Inside a drone's wing, the two rear bolts that hold the pod need something to bear on. Please design that block; we build 40 aircraft a year, with one each.

Origin: centre plane, on the wing's flat underside, at the bolt line; h counts upward.
- Bolts at x ±26. Each runs in a metal sleeve, 7.5 across, with a flange 10 across and 1.5 thick on top. The sleeve reaches from h 0 to h 9 and takes the bolt's preload itself.
- Skins, 1 mm thick: the lower one lies flat; the upper one's outside is at h 15.65 here and falls aft. Over each bolt the upper skin has a 9.2 mm hole, which passes the bolt's head.
- Ribs stand at both ends, with inner faces at x ±60.5.
- Foam begins 8 ahead of the bolt line and 14 behind it.

In flight and landing each sleeve pushes or pulls with up to 150 N along its axis.

The block has to pass 150 N a bolt from a sleeve into skins and ribs. With preload kept in the sleeves, plastic is strong enough. PA12 printed from powder follows the sloping upper skin without machining.

It is a beam 120.7 mm long and 13 wide that fills the wing's height, less 0.19 mm of paste at each skin. It is bonded to both skins and to the ribs at its ends.

Each sleeve stands in a 7.8 mm hole, with its flange in a 10.3 mm counterbore whose floor is at h 7.5. The flange bears on about 31 mm², so 150 N downward gives 5 MPa. Under it are 6.3 mm of nylon. Upward, the sleeve's bond takes the load: 150/(π × 7.5 × 6.3) is 1 MPa. The counterbore is open upward, so the bolt goes in from above.

Between the bolts a window, 34 by about 6 mm, saves mass where two equal bolt loads leave little shear.

CAD program (CadQuery, mm):

```python
"""Rear bolt block."""

import math
import cadquery as cq

SIDES = (1, -1)
GLUE = 0.19
PLY = 3
PLAY = 0.3
INCIDENCE = 2
ROOT_CHORD, TIP_CHORD, TIP_SWEEP = 270, 188, 41
CAMBER = 0.04
CAMBER_AT = 0.4
THICKNESS = 0.12
SKIN, EDGE = 1, 1.2  # wall, and half the blunt trailing edge
CENTRE_RIB = 62
WING_BOLTS = [(43, 84, 24), (26, 222, 9)]  # x, y, h of the head's seat
BLOCK_W = 13
BOLT_SLEEVE = 7.5
SLEEVE_FLANGE = (10, 1.5)
NOSE_H = ROOT_CHORD * math.sin(math.radians(INCIDENCE)) + EDGE
INSIDE = SKIN + GLUE


def sin(a):
    return math.sin(math.radians(a))


def cos(a):
    return math.cos(math.radians(a))


def naca(s, thickness):
    return 5 * thickness * (0.2969 * math.sqrt(s) - 0.126 * s - 0.3516 * s ** 2 + 0.2843 * s ** 3 - 0.1036 * s ** 4)


def back(s, chord):
    """The wing's upper surface over its chord line, at the fraction s of the chord."""
    reach = CAMBER_AT if s < CAMBER_AT else 1 - CAMBER_AT
    return chord * (CAMBER * (1 - ((s - CAMBER_AT) / reach) ** 2) + naca(s, THICKNESS)) + EDGE * s


def station(t):
    """Nose and chord, from t = 0 in the centre panel to 1 at the winglet."""
    return TIP_SWEEP * t, ROOT_CHORD + (TIP_CHORD - ROOT_CHORD) * t


def level(y, z):
    return y * cos(INCIDENCE) + z * sin(INCIDENCE), NOSE_H - y * sin(INCIDENCE) + z * cos(INCIDENCE)


def top_h(t, y):
    nose, chord = station(t)
    z = back((y - nose) / chord, chord)
    return level(y, back((y - z * sin(INCIDENCE) - nose) / chord, chord))[1]


def bolt_block(x, y, seat, paste=GLUE):
    """Carries two wing bolts between the skins and the ribs over the pod"""
    half = CENTRE_RIB - PLY / 2 - 0.15
    ys = [y + BLOCK_W * k / 4 for k in range(-2, 3)]
    top = [(v - y, top_h(0, v) - SKIN - paste) for v in ys]
    beam = (
        cq.Workplane("YZ")
        .moveTo(*top[0])
        .spline(top[1:], includeCurrent=True)
        .lineTo(BLOCK_W / 2, INSIDE)
        .lineTo(-BLOCK_W / 2, INSIDE)
        .close()
        .extrude(half, both=True)
    )
    height = top_h(0, y + BLOCK_W / 2)
    window = (
        cq.Workplane("XY")
        .box(2 * x - 18, 2 * BLOCK_W, height - 8)
        .edges("|Y")
        .fillet(2)
        .translate((0, 0, height / 2))
    )
    bolts = cq.Workplane("XY", origin=(0, 0, seat - SLEEVE_FLANGE[1])).pushPoints([(s * x, 0) for s in SIDES])
    flanges = bolts.circle((SLEEVE_FLANGE[0] + PLAY) / 2).extrude(30)
    sleeves = bolts.circle((BOLT_SLEEVE + PLAY) / 2).extrude(-30)
    return beam.cut(window).cut(flanges).cut(sleeves)


result = bolt_block(*WING_BOLTS[1])
```
